- Bright metallic ring round a tilting button on a robot vacuum; it also keeps the button from lifting out.
- Datum: the middle of the well's floor, z up, y along the robot.
- The well has a radius of 19.5, with two side pockets 7.4 wide that reach 28.3 from the middle along y. Each has a screw boss at y = ±24, with a 1.8 mm pilot.
- The button's rim has a radius of 17.8 at z = 5 and 17.7 at the top, and tilts 5 degrees about a cross axis at z = 5.
- Its trunnions are 2.4 thick and reach x = ±19.3. They lie on saddles 2.2 wide that rise from the floor.
- The lid opens over the ring. Its hole is 39.2 across and its top lies at z = 9.5.
- The ring goes in last, from above. Sweaty fingers, cleaning sprays.
- One per robot, 300,000 a year.

The look calls for metal, but the slots and ears call for a moulding. I use plating-grade ABS with a chrome coat.

The room between button and lid is narrow. A bore radius of 18.2 mm leaves 0.5 mm to the button's top edge, and an outside radius of 19.3 mm leaves 0.3 mm to the lid's hole. The wall is therefore 1.1 mm. The ring's top stands at 9.7 mm, just above the lid.

Two slots open downward and drop over the trunnions. Their round roofs are 2.6 mm wide and hold the trunnions down on the saddles with a little play. The slots widen to about 3.2 mm at the floor. That clears the 2.2 mm saddles, and lets plain wedges of the mould's core form them without slides.

Two ears, 7 mm wide and 2 mm thick, take the screws at ±24 mm. They lie under the lid, so nothing shows when it is shut.

The model, in CadQuery:

```python
"""Button ring. Its axis is z, and the well's floor, the brief's datum, lies at z = 68."""

from math import cos, radians, sin, tan
import cadquery as cq

SIDES = (1, -1)  # the two ways along y
DRAFT = 0.6  # degrees
SHUT = 3.5  # degrees; the draft of edges along which a mould's halves shut on each other
PLAY = 0.2
SMALL_CLEAR = 2.5
LID_TOP = 77.5
RING_R = 19.3
RING_BORE_R = 18.2
WELL_FLOOR = 68
RING_EAR = 24
TRUNNION_D = 2.4
TRUNNION_Z = 73


def turned(*corners):
    """Revolves a profile of (radius, z) about the z axis."""
    return cq.Workplane("XZ").polyline(corners).close().revolve(360, (0, 0), (0, 1))


def trunnion_slots():
    """They widen downward, to the saddles."""
    radius, bottom = (TRUNNION_D + PLAY) / 2, WELL_FLOOR - 2
    foot = radius + (TRUNNION_Z - bottom) * sin(radians(SHUT))
    across, up = cos(radians(SHUT)), sin(radians(SHUT))
    return (
        cq.Workplane("YZ")
        .moveTo(-foot * across, bottom + foot * up)
        .lineTo(foot * across, bottom + foot * up)
        .lineTo(radius * across, TRUNNION_Z + radius * up)
        .threePointArc((0, TRUNNION_Z + radius), (-radius * across, TRUNNION_Z + radius * up))
        .close()
        .extrude(RING_EAR, both=True)
    )


def make_button_ring():
    top = LID_TOP + 0.2
    ears = (
        cq.Workplane("XY", origin=(0, 0, WELL_FLOOR))
        .slot2D(2 * RING_EAR + 7, 7, 90)
        .pushPoints([(0, way * RING_EAR) for way in SIDES])
        .circle(SMALL_CLEAR / 2)
        .extrude(2)
    )
    ring = (
        turned((0, WELL_FLOOR), (RING_R + 0.1, WELL_FLOOR), (RING_R, top), (0, top))
        .faces(">Z")
        .edges()
        .fillet(0.5)
    )
    bore_foot = RING_BORE_R + (top - WELL_FLOOR) * tan(radians(DRAFT))
    bore = turned((0, WELL_FLOOR), (bore_foot, WELL_FLOOR), (RING_BORE_R, top), (0, top))
    return ring.union(ears).cut(bore).cut(trunnion_slots())


result = make_button_ring()
```
